A fibre cable's aramid yarn must be clamped to a metal post in its plug so that it holds 100 N. From the front of the post, the post is 4.0 mm in diameter and 5 long, with three grooves 0.6 wide and 0.15 deep starting at 0.8, 2.1 and 3.4. The yarn lies 0.08 thick on it. The cable's PVC jacket, 2.6 outside and 1.8 inside, starts at 6.2 and should be steadied too, but a 0.9 buffered fibre inside it must still slide 1 mm. The clamp is threaded on the cable first and closed at assembly. A boot covers it, with a bore of 5.4 at the front, 5.1 at 5.3 and 3.5 at 10.3. Yearly quantity: 500,000.

The clamp has to be formed hard on one diameter and gently on another, so I make it as a stepped sleeve of C260 brass, which is ductile. It is deep-drawn from strip, tinned, and crimped at assembly. The wall is 0.3 throughout and the length 10.

Crimped, the wide part has a bore of 4.10 over yarn that measures 4.16, so it squeezes by 0.06. Three dents press the yarn into the post's grooves, so the pull is held by shape as well as by friction. Their sloped flanks spare the fibres.

It then tapers to the jacket. From 7.3 to 9.2 a light waist closes to 2.44. The jacket keeps its section, so its bore becomes √(2.44² − 2.6² + 1.8²) = 1.56, and the 0.9 buffer still slides. The outside, 4.7 at the front and about 3.1 behind, clears the boot.

The model, in FreeCAD:

```python
"""FC crimp sleeve. As crimped: the wide step dents the yarn into the post's grooves, and the narrow one is closed lightly on the jacket."""

import FreeCAD as App
import Part
from FreeCAD import Vector

CABLE_D = 2.6
YARN_T = 0.08
FLARE_L = 1.2
RIB_PITCH, RIB_GROOVE, RIB_DEPTH, RIB_START, DENT_FLANK = 1.3, 0.6, 0.15, 0.8, 0.2  # grooves of the crimp posts, and the crimps' dents in them
CRIMP = 0.06
FC_POST_D = 4
FC_POST_L = 5
SLEEVE_WALL, FC_SLEEVE_L = 0.3, 10
JACKET_WAIST = [(CABLE_D, 7), (2.5, 7.3), (2.5, 9.2), (CABLE_D, 9.5)]  # a light crimp, in which the buffer still slides


def section(*corners):
    """Half section of a round piece, from (diameter, z) corners."""
    points = [Vector(d / 2, 0, z) for d, z in corners]
    return Part.Face(Part.makePolygon(points + points[:1]))


def sleeve(bore, wall):
    """Half section of an even wall round a contour."""
    return section(*bore, *[(d + 2 * wall, z) for d, z in bore[::-1]])


def ribs(d, start=0, flank=0):
    """Contour of a crimp post's three grooves or, with a flank, of what is crimped into them."""
    root, starts = d - 2 * RIB_DEPTH, [start + RIB_START + RIB_PITCH * i for i in range(3)]
    return [corner for z in starts for corner in ((d, z), (root, z + flank), (root, z + RIB_GROOVE - flank), (d, z + RIB_GROOVE))]


def dented(d, start, end):
    return [(d, start), *ribs(d, flank=DENT_FLANK), (d, end)]


cable = [*dented(FC_POST_D + 2 * YARN_T, 0, FC_POST_L), (CABLE_D, FC_POST_L + FLARE_L), *JACKET_WAIST, (CABLE_D, FC_SLEEVE_L)]

result = sleeve([(d - CRIMP, z) for d, z in cable], SLEEVE_WALL).revolve(Vector(0, 0, 0), Vector(0, 0, 1), 360)
Part.show(result)
```
